- Encloses the 100 V wiring on top of a hydraulic valve.
- Datum, in mm: centre of its underside, 1.3 above the valve's 46 × 74 top (x × y), over a foam gasket.
- Valve: M3 screws at (−19, −31) and (19, 31); 7 mm hexagonal earth post at (0, −27). Four M5 screws with 8.5 heads, at (±15.5, −21.5) and (±16.25, 19), must come out with the box in place.
- G1/2 conduits enter both ends at z = 27.
- Coil: beyond y = 37, 19.3 wide. It must not turn. Its 2 mm pins enter sockets (4 × 9, tail 2 × 5) at x = ±4, z = 6, out of a finger's reach when unplugged.
- Circuit board: 37 × 22, underside z = 11, 2.9 tapping screws at (−14, 6.5) and (14, −6.5).
- Lid: gasket at z = 37, tapping screws at (±12, ±31). It must go on one way only: two ribs under it, at x = ±6, reach down to z = 33.3, and only the one at x = 6 is notched at y = −19.
- Oil splash, hot coil; 3,000 yearly.

Live parts, heat and oil lead to flame-retardant PBT with 30% glass. Threads, socket seats and posts in one piece make it a moulding, with unscrewing cores for the entries.

The valve's screws shape the plan. The box is 45 mm wide in the middle but only 22 mm where the M5 heads lie, so they lift out past it. Low feet at the ends take the M3 screws. The main walls are 2.6 mm thick at the floor; 0.5° of draft on each face thins them to 2.0 mm at the rim.

Hexagon bosses, 26.5 mm across flats, hold the G1/2 threads. Small pads under the feet set the 1.3 mm gasket gap.

The sockets sit 4 mm behind the face, in bosses whose floors take the push of the pins. A frame stands 6 mm out on the coil's side. Its 19.5 mm opening leaves 0.2 mm of play, so it stops the coil turning. Hollows cored from below keep the corner posts from being too thick.

CAD program (FreeCAD, mm):

```python
"""Terminal box."""

import math

import FreeCAD as App
import Part
from FreeCAD import Vector

UP = Vector(0, 0, 1)
DOWN = Vector(0, 0, -1)
FRONT = Vector(0, -1, 0)
ENDS = (-1, 1)
MOULD_DRAFT = 0.5
PILOT_W = 46
PILOT_END = 37
EARTH_AT = (0, -27)
GASKET_GAP = 1.3
BOX_H, BOX_WALL, BOX_R, BOX_CORNER_R = 37, 2.6, 1.2, 4
BOX_FLOOR_R = 1.1
BOX_STEPS = [(22.5, 14.5), (11, 26), (15.3, PILOT_END)]  # half width and end of the middle, the waist and the head
BOX_FOOT_H, BOX_FOOT_R, BOX_SCREWS, BOX_HOLE_D, BOX_PAD_D = 8.5, 2.5, [(-19, -31), (19, 31)], 3.4, 6.8
ENTRY_Z, ENTRY_AF, ENTRY_END, ENTRY_BORE = 27, 26.5, 53, 15
ENTRY_D = 20.96
ENTRY_DEPTH = 14.5
PANEL_W, PANEL_H, PANEL_RIM = 19.5, 11, 2
SHROUD_L = 6  # on the coil's side the frame stands out: it keeps the coil from turning and covers its pins
LID_SCREWS = [(x * 12, y * 31) for x in ENDS for y in ENDS]
LONG_RIBS = (12, 64)  # the lid's long ribs: spacing and length
KEY_Y, KEY_T = -19, 2.2  # a rib in the box and a notch in the lid, which goes on one way only
TAPPING_HOLE_D, TAPPING_DEPTH, EARTH_WELL_D = 2.3, 9, 11
POST_HOLLOWS, POST_HOLLOW, POST_TIPS = (24, 63.8), (3.6, 7.8), (24, 68.8)
BOARD_Z = 11
BOARD_SCREWS = [(-14, 6.5), (14, -6.5)]
SOCKET_X = 4
SOCKET_Z = 6
SOCKET_D = 4
SOCKET_L = 9
TAIL_D = 2
SOCKET_BOSS = 6.4
SOCKET_FLOOR = 3
SOCKET_SINK = 4  # out of a finger's reach when the coil is off
SOCKET_Y = PILOT_END - SOCKET_SINK


def at(places, z):
    return [(x, y, z) for x, y in places]


def bore(places, way, d, depth):
    """A round hole's cylinder at each place."""
    return [Part.makeCylinder(d / 2, depth, Vector(*place), way) for place in places]


def cones(places, r1, r2, height):
    """An upright cone at each place."""
    return [Part.makeCone(r1, r2, height, Vector(*place)) for place in places]


def block(x, y, z):
    """A box between two values on each axis."""
    return Part.makeBox(x[1] - x[0], y[1] - y[0], z[1] - z[0], Vector(x[0], y[0], z[0]))


def grid(spacing):
    return [(x * spacing[0] / 2, y * spacing[1] / 2) for x in ENDS for y in ENDS]


def mirrored(half):
    return half + [(-u, v, r) for u, v, r in reversed(half)]


def rectangle(x, y, w, h, r=0):
    """The corners of a rectangle about (x, y), each with its radius."""
    return [(x + i * w / 2, y + j * h / 2, r) for i, j in ((-1, -1), (1, -1), (1, 1), (-1, 1))]


def upright(shape):
    """Turns a shape drawn on XY to stand on XZ, with its z to the front."""
    return shape.rotated(Vector(0, 0, 0), Vector(1, 0, 0), 90)


def drafted(outline, start, end, angle):
    """An outline on the level start, drawn to the level end and narrowing on the way.

    The outline is anticlockwise, from (x, y, radius) corners; its sharp corners are square.
    """
    height = Vector(0, 0, end - start)
    inset = abs(end - start) * math.tan(math.radians(angle))
    points = [Vector(x, y, start) for x, y, _ in outline]
    slants, sides = [], []
    for i, corner in enumerate(points):
        radius = outline[i][2]
        come = (corner - points[i - 1]).normalize()
        go = (points[(i + 1) % len(points)] - corner).normalize()
        come_in, go_in = UP.cross(come) * inset, UP.cross(go) * inset
        if radius:
            turn = come.getAngle(go)
            reach = radius * math.tan(turn / 2)
            a, b = corner - come * reach, corner + go * reach
            first, last = (a, a + come_in + height), (b, b + go_in + height)
            axis = come.cross(go).normalize()
            centre = a + axis.cross(come) * radius
            sides += Part.makeLine(*first).revolve(centre, axis, math.degrees(turn)).Faces
        else:
            first = last = (corner, corner + come_in + go_in + height)
        slants.append((first, last))
    for i in range(len(slants)):
        (a, b), (d, c) = slants[i - 1][1], slants[i][0]
        sides.append(Part.Face(Part.makePolygon([a, d, c, b, a])))
    caps = []
    for z in (start, end):
        rim = [e for side in sides for e in side.Edges if all(abs(v.Z - z) < 1e-6 for v in e.Vertexes)]
        caps.append(Part.Face(Part.Wire(Part.sortEdges(rim)[0])))
    return Part.makeSolid(Part.Shell(sides + caps))


def box_outline(inset=0, ears=True):
    (middle, a), (waist, b), (head, end) = [(x - inset, y) for x, y in BOX_STEPS]
    quarter = [(middle, a - inset, BOX_CORNER_R - inset), (waist, a - inset, BOX_R + inset)]
    if ears:
        quarter += [(waist, b + inset, BOX_R), (head, b + inset, 0), (head, end - inset, 0)]
    else:
        quarter += [(waist, end - inset, BOX_R)]
    return mirrored([(x, -y, r) for x, y, r in reversed(quarter)] + quarter)


def box_feet():
    y = (BOX_STEPS[1][1] + PILOT_END) / 2
    return [rectangle(0, end * y, PILOT_W - 0.4, PILOT_END - BOX_STEPS[1][1], BOX_FOOT_R) for end in ENDS]


def box_room():
    room = drafted(box_outline(BOX_WALL, ears=False), BOX_WALL, BOX_H, -MOULD_DRAFT)
    return room.makeFillet(BOX_FLOOR_R, [e for e in room.Edges if e.CenterOfMass.z < BOX_WALL + 0.01])


def box_hollows():
    """The corner posts and the two blind feet are cored from below"""
    hollows = [drafted(rectangle(x, y, *POST_HOLLOW, 1.4), 0, BOX_H - TAPPING_DEPTH - 1.5, MOULD_DRAFT)
               for x, y in grid(POST_HOLLOWS)]
    hollows += cones(at(grid(POST_TIPS), ENTRY_Z - 1), 1.1, 0.9, 9)
    hollows += cones([(-x, y, -GASKET_GAP) for x, y in BOX_SCREWS], 2.3, 2.1, GASKET_GAP + BOX_FOOT_H - 2)
    return hollows


def socket_holes():
    """Their floors bear the push of the coil's pins"""
    holes = []
    for side in ENDS:
        x = side * SOCKET_X
        holes.append(Part.makeCone((SOCKET_D + 0.2) / 2, (SOCKET_D - 0.1) / 2, SOCKET_SINK,
                                   Vector(x, PILOT_END, SOCKET_Z), FRONT))
        holes += bore([(x, SOCKET_Y, SOCKET_Z)], FRONT, SOCKET_D - 0.1, SOCKET_L)
        holes += bore([(x, SOCKET_Y - SOCKET_L, SOCKET_Z)], FRONT, TAIL_D + 0.4, SOCKET_FLOOR)
    return holes


def box_entry():
    """The hexagon boss of the near conduit entry, and the frame under it that takes a coil's plug."""
    corner = ENTRY_AF / 2 / math.cos(math.pi / 6)
    hexagon = [(corner * math.cos(i * math.pi / 3), ENTRY_Z + corner * math.sin(i * math.pi / 3), 2) for i in range(6)]
    entry = upright(drafted(hexagon, PILOT_END - 1, ENTRY_END, MOULD_DRAFT))
    half, front = PANEL_W / 2 + PANEL_RIM, PILOT_END - 1 + 1.8
    frame = block((-half, half), (-front, 1 - PILOT_END), (0, ENTRY_Z))
    frame = frame.cut(upright(drafted(rectangle(0, 0, PANEL_W, 2 * PANEL_H, 3), PILOT_END - 1, front, 0)))
    entry = entry.fuse(frame).removeSplitter()
    return entry.cut(block((-PILOT_W, PILOT_W), (-PILOT_END, 0), (BOX_H, 2 * BOX_H)))


entry, boss = box_entry(), SOCKET_SINK + SOCKET_L + SOCKET_FLOOR - BOX_WALL / 2
box = drafted(box_outline(), 0, BOX_H, MOULD_DRAFT)
box = box.fuse([drafted(foot, 0, BOX_FOOT_H, MOULD_DRAFT) for foot in box_feet()]).removeSplitter()
box = box.fuse([entry, entry.rotated(Vector(0, 0, 0), UP, 180)]).removeSplitter()
box = box.cut(box_room())

added = cones(at(BOARD_SCREWS, 0), 3.1, 2.9, BOARD_Z)
added += bore([(side * x, y, -GASKET_GAP) for x, y in BOX_SCREWS for side in ENDS], UP, BOX_PAD_D, GASKET_GAP)
for side in ENDS:
    socket_boss = rectangle(side * SOCKET_X, PILOT_END - (BOX_WALL + boss) / 2, SOCKET_BOSS, boss, 0.5)
    added.append(drafted(socket_boss, BOX_WALL, SOCKET_Z + SOCKET_BOSS / 2, MOULD_DRAFT))
key_l = BOX_STEPS[1][0] - LONG_RIBS[0] / 2
key = rectangle(BOX_STEPS[1][0] - 1 - key_l / 2, KEY_Y, key_l, KEY_T)
added.append(drafted(key, BOX_WALL, BOX_H - 1, MOULD_DRAFT))
for side in ENDS:
    shroud = rectangle(side * (PANEL_W + PANEL_RIM) / 2, (PANEL_H + PANEL_RIM) / 2, PANEL_RIM, PANEL_H + PANEL_RIM)
    added.append(upright(drafted(shroud, 1 - PILOT_END, -PILOT_END - SHROUD_L, MOULD_DRAFT)))
box = box.fuse(added).removeSplitter()

holes = []
for end in ENDS:
    holes += bore([(0, end * ENTRY_END, ENTRY_Z)], Vector(0, -end, 0), ENTRY_D, ENTRY_DEPTH)
    holes += bore([(0, end * ENTRY_END, ENTRY_Z)], Vector(0, -end, 0), ENTRY_BORE, 2 * ENTRY_DEPTH)
holes += cones(at(LID_SCREWS, BOX_H - TAPPING_DEPTH) + at(BOARD_SCREWS, BOARD_Z - TAPPING_DEPTH),
               TAPPING_HOLE_D / 2, TAPPING_HOLE_D / 2 + 0.1, TAPPING_DEPTH)
holes += cones(at(BOX_SCREWS, 0), BOX_HOLE_D / 2, BOX_HOLE_D / 2 + 0.1, BOX_FOOT_H)
holes += bore(at(BOX_SCREWS, 0), DOWN, BOX_HOLE_D, GASKET_GAP)
box = box.cut(holes)
box = box.cut(box_hollows())
box = box.cut(socket_holes())
box = box.cut(bore(at([EARTH_AT], 0), UP, EARTH_WELL_D, BOX_WALL))

result = box.removeSplitter()
Part.show(result)
```
